This block joins a prosthetic hand to its forearm and leads five 0.8 mm tendons through. Measure z from the palm's end face toward the elbow, x from the middle (thumb +), y from the gripping face.

- Palm, 66 × 42: lugs at x ±27 to ±33, y 0 to 18, down to z 19.6, bored 6 at y 9, z 10.6 for snap pins 18.5 long; M3 inserts at x ±9, y 32.8.
- Forearm tube: starts at z 23.6, oval bore 52.2 × 30.6 centred at (0.9, 18.5), four M2.5 screws at z 29.4, square to its skin at (−24.4, 7.7), (−4.2, 0.1), (30, 15.3) and (−2.2, 37).
- Tendon guide: bears at z 36, with tenons 3 high, 5.4 × 5.8 at (1.3, 27) and 2.8 × 8 at (18.6, 17). The first has a 2.4 pilot hole.
- Tendons leave there at x −17 and −0.5, y 17.5 ± 3.4, and at (10.6, 17.5). Above, four run to the knuckles at x −23, −7, 9 and 25, z −72 to −83; the thumb's crosses the palm's end face at (24.7, 21.6).

The guide pushes up with 600 N at worst; a bottle adds 1.5 N m.

The block is a short hollow body with a spigot below, 36 mm high in all, printed in PETG on its palm seat. That puts the seat on the flat bed.

The five tendons spread from a narrow group to the width of the hand. A room of 46 × 24 mm therefore narrows in a funnel to a floor 14 mm thick. Each tendon has its own 2.2 mm bore through that floor, belled to a 2 mm radius above and 1 mm below so that no edge saws the line.

Pins alone would let the palm rock. Two M3 screws from below stand 23.8 mm behind them, so 1.5 N m becomes 63 N. The pins' barbs catch behind bosses inside the room.

The spigot has 0.15 mm of play a side in the forearm and carries four M2.5 inserts. The guide's thrust presses it against the thick floor, so its one tapping screw only keeps it in place.

The part in build123d (millimetres):

```python
"""Wrist block. Here z runs toward the fingers: the palm's end face lies at z = 251.6, and the middle at x = -1."""

import functools
import math
from build123d import *

BASE = (Align.CENTER, Align.CENTER, Align.MIN)
TOP = (Align.CENTER, Align.CENTER, Align.MAX)
KNUCKLES = {"little": (-24, 323.5), "ring": (-8, 332), "middle": (8, 335), "index": (24, 335)}  # x, z
JOINT_R = 7  # only for pin seats with a window; this block has none
FORK_DEPTH = 8.4
KNUCKLE_STOP = 7.4
BEND_R = 2
LEAD_IN = 0.4  # the spigot's chamfer is twice this
WRIST_PIN = (6, 18.5)
PIN_HEAD_T = 1.5
PIN_WING = 0.8
PIN_END_PLAY = 0.15
BARB = 0.35
BARB_L = 2
BARB_ROOM = 0.25
PALM_Z = 251.6
PALM_ROWS = [(PALM_Z, -34.2, 32.2, 42, 3.2), (262, -35, 32.1, 41, 3.2), (273, -36.4, 32, 39.5, 3.2), (285, -37.5, 31.8, 37.5, 3.3), (297, -36.9, 31.7, 34, 3.4),
             (309, -34.8, 31.6, 28.5, 3.6), (321, -32.5, 31.5, 22, 3.7), (333, -31.8, 31.4, 18, 3.8), (345, -31.8, 31.4, 17, 3.8)]  # z, x0, x1, back, fullness
PALM_WIDEST = 8
PALM_FRONT, PALM_FRONT_FULL = -22, 3.5  # its sides curve toward this y until the gripping face cuts them off
TUNNEL_D = 2.2
THUMB_AT, THUMB_ROLL = (48, KNUCKLE_STOP, 277.5), 57
THUMB_MOUTH, THUMB_TUNNEL_R, THUMB_TUNNEL_D = -6.5, 7, 2.8  # its tendon turns toward the wrist in one arc
ARM_X, ARM_Y = -1, 18.5
WRIST_Z, WRIST_PIN_Z = 228, 241
LUG_R, LUG_IN, LUG_OUT, LUG_PLAY = 9, 27, 33.2, 0.2
WRIST_PIN_SINK, BOSS_W = 0.3, 10
BOSS_IN = LUG_OUT - WRIST_PIN_SINK - WRIST_PIN[1] + BARB_L + PIN_END_PLAY  # the face behind which a wrist pin catches
BLOCK_FACE, BLOCK_BEVEL = 21.5, 4.5  # half width of its flat face, depth of the bevels beside it
BLOCK_FOOT = (WRIST_Z, -30.3, 31, -3, 37.6, (3.8, 2.5), 16)
BLOCK_FLOOR, BLOCK_THROAT, BLOCK_FUNNEL_Z, BLOCK_ROOM = 229.6, (46, 14), 237, (46, 24)  # its hollow: a funnel under a plain room
SPIGOT_Z, SPIGOT_PLAY = 215.6, 0.15
SEAM = 0.5  # chamfer where the block's face meets the palm's
WRIST_SCREW_X = 9
WRIST_SCREW_Y = 32.8
WRIST_SCREW_Z = 232
STRAND_Y, FAIRLEAD_BACK, FAIRLEAD_TURN = 3.4, 1, 0.13  # a fairlead for each tendon; its top lies further back and toward its finger
FOREARM_ROWS = [(86, -1, 38.6, 38.6, 2), (103, -0.6, 38.4, 38.4, 2), (125, 0.3, 37.3, 37, 2), (136, 1, 36.6, 35.6, 2), (147, 1.1, 35, 33.6, 2), (169, 0.2, 31.4, 28.4, 2.1),
                (191, 0, 29.6, 23.2, 2.2), (204, -0.1, 29.3, 20.2, 2.3), (216, -0.1, 29.3, 18.5, 2.3), (229, -0.1, 29.3, 18.5, 2.3)]
SHELL_WALL = 3.2
UPPER_SCREW_Z = 222.2
UPPER_SCREWS = [260, 214, 350, 96]
SCREW_SINK = 1.2
CORD_R = 6.2
TENSION_Y, FINGER_X = 17.5, -8
CORD_X, RETURN_X, THUMB_X = (FINGER_X + k * CORD_R for k in (-1, 2, 3))
SLIDE_BACK = 23.8
SLIDE_PLAY = 0.25
WHIPPLE_ARMS = (-9, 7.5)  # x of the tendons from FINGER_X: ring and little finger; index and middle finger
DOVETAIL_W = 11.2
GUIDE_X = (-23.6, 21.6)
GUIDE_WALLS = (2.8, 4.4)
GUIDE_T = 5.8
TENON_W = 2.8
TENON_H = 3
TENON_Y = (13, 21)
GUIDE_SCREW = ((FINGER_X + THUMB_X) / 2, 27)
SHELL_INSERT = (3.5, 4)
WRIST_HOLES = (3.4, 6)
GUIDE_HOLES = (2.4, 3.4, 6.5)


def sin(a):
    return math.sin(math.radians(a))


def cos(a):
    return math.cos(math.radians(a))


THUMB_BASE = Pos(THUMB_AT) * Rot(90, 0, 0) * Rot(0, 0, 180 + THUMB_ROLL)
WRIST_PINS = [Pos(ARM_X, LUG_R, WRIST_PIN_Z) * Rot(0, 0, a) * Pos(LUG_OUT - WRIST_PIN_SINK - WRIST_PIN[1] / 2, 0, 0) for a in (0, 180)]
WRIST = Pos(ARM_X, 0, 0)
WRIST_SCREWS = [WRIST * Pos(side * WRIST_SCREW_X, WRIST_SCREW_Y, 0) for side in (-1, 1)]
GUIDE_Y = SLIDE_BACK + SLIDE_PLAY
STRANDS = {name: (ARM_X + x, side) for name, x, side in [
    ("little", FINGER_X + WHIPPLE_ARMS[0], 1), ("ring", FINGER_X + WHIPPLE_ARMS[0], -1),
    ("middle", FINGER_X + WHIPPLE_ARMS[1], 1), ("index", FINGER_X + WHIPPLE_ARMS[1], -1), ("thumb", THUMB_X, 0)]}


def point(frame, x=0, y=0, z=0):
    return [round(v, 3) for v in (frame * Pos(x, y, z)).position]


def way(frame, x=0, y=0, z=0):
    return [round(v, 4) for v in ((frame * Pos(x, y, z)).position - frame.position).normalized()]


def outline(row, angle):
    """A point of the section (z, x0, x1, y0, y1, fullness[, y of its widest line]); fullness 2 is an ellipse, or (front, back)."""
    z, x0, x1, y0, y1, full = row[:6]
    mid = row[6] if len(row) > 6 else (y0 + y1) / 2
    back = sin(angle) > 0
    n = full[back] if isinstance(full, tuple) else full
    r = (abs(cos(angle)) ** n + abs(sin(angle)) ** n) ** (-1 / n)
    return Vector((x0 + x1) / 2 + (x1 - x0) / 2 * r * cos(angle), mid + (y1 - mid if back else mid - y0) * r * sin(angle), z)


def between(rows, z):
    """The row at z, on curves that pass through the given rows and never overshoot them."""
    rates = [[(v - u) / (b[0] - a[0]) for u, v in zip(a, b)] for a, b in zip(rows, rows[1:])]
    slopes = [rates[0], *([2 * p * q / (p + q) if p * q > 0 else 0 for p, q in zip(a, b)] for a, b in zip(rates, rates[1:])), rates[-1]]
    k = max(i for i in range(len(rows) - 1) if i == 0 or rows[i][0] <= z)
    h = rows[k + 1][0] - rows[k][0]
    t = (z - rows[k][0]) / h
    return (z, *[(1 + 2 * t) * (1 - t) ** 2 * a + t * (1 - t) ** 2 * h * p + t * t * (3 - 2 * t) * b + t * t * (t - 1) * h * q
                 for a, b, p, q in zip(rows[k], rows[k + 1], slopes[k], slopes[k + 1])][1:])


def skin(rows, points=32):
    """A smooth solid through the sections."""
    angles = [270 + 360 * k / points for k in range(points)]
    return Solid.make_loft([Wire([Edge.make_spline([outline(row, a) for a in angles], periodic=True, parameters=list(range(points + 1)))]) for row in rows])


def forearm_row(z, inset=0):
    _, x, a, b, full = between(FOREARM_ROWS, z)
    return (z, x - a + inset, x + a - inset, ARM_Y - b + inset, ARM_Y + b - inset, full)


@functools.cache
def forearm_skin(inset=0):
    z0, z1 = FOREARM_ROWS[0][0], FOREARM_ROWS[-1][0]
    return skin([forearm_row(z0 - inset / 2 + (z1 - z0 + inset) * k / 17, inset) for k in range(18)])


def palm_row(row, inset=0):
    z, x0, x1, back, full = row
    return (z, x0 + inset, x1 - inset, PALM_FRONT, back - inset, (PALM_FRONT_FULL, full), PALM_WIDEST)


def shell_screw_at(z, angle):
    """The seat of a screw's head on the forearm; z of the frame points outward."""
    row = forearm_row(z)
    out = (outline(row, angle + 1) - outline(row, angle - 1)).cross(Vector(0, 0, 1)).normalized()
    return Location(Plane(outline(row, angle) - out * SCREW_SINK, x_dir=(0, 0, 1), z_dir=out))


UPPER_SEATS = [shell_screw_at(UPPER_SCREW_Z, a) for a in UPPER_SCREWS]
INSERT_DROP = Pos(0, 0, SCREW_SINK - SHELL_WALL - SPIGOT_PLAY - 0.1)


def block(x, y, z):
    """A box between the given limits."""
    return Solid.make_box(x[1] - x[0], y[1] - y[0], z[1] - z[0], Plane((x[0], y[0], z[0])))


def rod(a, b, d):
    a, b = Vector(a), Vector(b)
    return Solid.make_cylinder(d / 2, (b - a).length, Plane(a, z_dir=b - a))


def cut(*tools):
    add(list(tools), mode=Mode.SUBTRACT)


def bell_tunnel(a, b, d, far_r=0):
    """A tendon's tunnel from a to b. It opens in a bell at a, and in one of far_r at b."""
    length, r, over = (b - a).length, d / 2, 0.8
    with BuildPart() as way_through:
        with BuildSketch(Plane.XZ):
            with BuildLine():
                Polyline((0, length + over), (0, -over), (r + BEND_R, -over), (r + BEND_R, 0))
                RadiusArc((r + BEND_R, 0), (r, BEND_R), BEND_R)
                Line((r, BEND_R), (r, length - far_r))
                if far_r:
                    RadiusArc((r, length - far_r), (r + far_r, length), far_r)
                Polyline((r + far_r, length), (r + far_r, length + over), (0, length + over))
            make_face()
        revolve(axis=Axis.Z)
    return Location(Plane(a, z_dir=b - a)) * way_through.part


def pin_seat(pin, entry=3, window=False):
    """The room of a snap pin along x: its hole, the keyed pocket of its head at +x, and the pocket in which its barbs open."""
    hole, length = pin
    head, barb = length / 2 - PIN_HEAD_T, -length / 2 + BARB_L + PIN_END_PLAY
    wide, room = hole / 2 + PIN_WING, hole / 2 + BARB + BARB_ROOM
    with BuildPart() as seat:
        add(rod((barb, 0, 0), (head, 0, 0), hole))
        add(block((head, length / 2 + entry), (-wide, wide), (-hole / 2 - 0.1, hole / 2 + 0.1)))
        if window:
            add(block((-length / 2 - 0.2, barb), (-JOINT_R - 1, room), (-hole / 2 - 0.3, hole / 2 + 0.3)))
        else:
            add(rod((-length / 2 - 2, 0, 0), (barb, 0, 0), 2 * room))
    return seat.part


def fairlead(name):
    # The top and the bottom of a tendon's way through the wrist block
    x, side = STRANDS[name]
    bottom = Vector(x, TENSION_Y + side * STRAND_Y, SPIGOT_Z)
    turn = (KNUCKLES[name][0] - x) * FAIRLEAD_TURN if name in KNUCKLES else 0
    return bottom + Vector(turn, FAIRLEAD_BACK, BLOCK_FLOOR - SPIGOT_Z), bottom


@functools.cache
def thumb_way():
    # The mouth of the thumb's tunnel, its arc, and the straight from there to the fairlead
    mouth, inward, goal = Vector(point(THUMB_BASE, 0, THUMB_MOUTH, -FORK_DEPTH)), Vector(way(THUMB_BASE, z=-1)), fairlead("thumb")[0]
    start = mouth + inward * BEND_R
    across = (goal - start - inward * (goal - start).dot(inward)).normalized()
    centre = start + across * THUMB_TUNNEL_R
    reach = goal - centre
    turn = math.degrees(math.atan2(reach.dot(across), reach.dot(inward)) + math.asin(THUMB_TUNNEL_R / reach.length))
    end = centre + (inward * sin(turn) - across * cos(turn)) * THUMB_TUNNEL_R
    return mouth, Edge.make_tangent_arc(start, inward, end), Edge.make_line(end, goal)


def insert_holes(seats):
    with Locations(*[at * INSERT_DROP * Pos(0, 0, 1) for at in seats]):
        Cylinder(SHELL_INSERT[0] / 2, SHELL_INSERT[1] + 1.7, align=TOP, mode=Mode.SUBTRACT)


def tenon(play):
    # Two tenons on the guide's head, which locate it under the wrist block
    left, right, z = FINGER_X + DOVETAIL_W / 2 + 1, THUMB_X - DOVETAIL_W / 2 - 1, (SPIGOT_Z, SPIGOT_Z + TENON_H + play)
    return [WRIST * block((x0 - play, x1 + play), (y0 - play, y1 + play), z)
            for x0, x1, y0, y1 in ((left, right, GUIDE_Y, GUIDE_Y + GUIDE_T), (GUIDE_X[1] - GUIDE_WALLS[1], GUIDE_X[1] - GUIDE_WALLS[1] + TENON_W, *TENON_Y))]


GUIDE_SCREW_AT = WRIST * Pos(*GUIDE_SCREW, BLOCK_FLOOR - 2)

with BuildPart() as spigot:
    add(forearm_skin(SHELL_WALL + SPIGOT_PLAY))
    split(bisect_by=Plane.XY.offset(SPIGOT_Z), keep=Keep.TOP)
    chamfer(spigot.faces().sort_by(Axis.Z)[0].edges(), 2 * LEAD_IN)
with BuildPart() as wrist:
    top = palm_row(PALM_ROWS[0])
    add(skin([BLOCK_FOOT, (WRIST_PIN_Z, *top[1:3], -14, top[4] - 0.8, (3.5, 3), 12), top]))
    split(bisect_by=Plane.XZ, keep=Keep.BOTTOM)
    add(spigot.part)
    with BuildSketch(Plane.YZ.offset(ARM_X)):
        Polygon((0, PALM_Z - SEAM), (SEAM, PALM_Z), (0, PALM_Z), align=None)
    extrude(amount=LUG_IN, both=True, mode=Mode.SUBTRACT)
    # Pockets for the palm's lugs, with a bevel beside each
    for side in (-1, 1):
        inner, back = LUG_IN - LUG_PLAY, 2 * LUG_R + LUG_PLAY
        with BuildSketch(Plane.XY.offset(WRIST_PIN_Z - LUG_R - LUG_PLAY)):
            Polygon(*[(ARM_X + side * x, y) for x, y in [(BLOCK_FACE, 0), (BLOCK_FACE, -1), (40, -1), (40, back), (inner, back), (inner, BLOCK_BEVEL)][::side]], align=None)
        extrude(amount=25, mode=Mode.SUBTRACT)
    # Hollow, in which the tendons gather
    with BuildSketch(Plane.XY.offset(BLOCK_FLOOR)):
        with Locations((ARM_X, TENSION_Y + FAIRLEAD_BACK)):
            RectangleRounded(*BLOCK_THROAT, 2)
    with BuildSketch(Plane.XY.offset(BLOCK_FUNNEL_Z)) as mouth:
        with Locations((ARM_X, TENSION_Y)):
            RectangleRounded(*BLOCK_ROOM, 2)
    loft(mode=Mode.SUBTRACT)
    extrude(mouth.sketch, amount=PALM_Z - BLOCK_FUNNEL_Z + 1, mode=Mode.SUBTRACT)
    for side in (-1, 1):  # bosses behind which the wrist pins catch
        add(WRIST * block(sorted((side * BOSS_IN, side * (BLOCK_ROOM[0] / 2 + 1))), (LUG_R - BOSS_W / 2, LUG_R + BOSS_W / 2), (WRIST_PIN_Z - 10, PALM_Z)))
    cut(*[at * pin_seat(WRIST_PIN) for at in WRIST_PINS])
    for name in STRANDS:
        cut(bell_tunnel(*fairlead(name), TUNNEL_D, 1))
    straight = thumb_way()[2]
    cut(rod(straight @ 0, straight @ 0.85, 2 * THUMB_TUNNEL_D))  # lets the thumb's tendon past the corner
    cut(*tenon(SPIGOT_PLAY))
    with Locations(GUIDE_SCREW_AT):
        Cylinder(GUIDE_HOLES[1] / 2, 12, align=TOP, mode=Mode.SUBTRACT)
        Cylinder(GUIDE_HOLES[2] / 2, 25, align=BASE, mode=Mode.SUBTRACT)
    with Locations(*[at * Pos(0, 0, WRIST_SCREW_Z) for at in WRIST_SCREWS]):
        Cylinder(WRIST_HOLES[0] / 2, 25, align=BASE, mode=Mode.SUBTRACT)
        Cylinder(WRIST_HOLES[1] / 2, 20, align=TOP, mode=Mode.SUBTRACT)
    insert_holes(UPPER_SEATS)

result = wrist.part
```
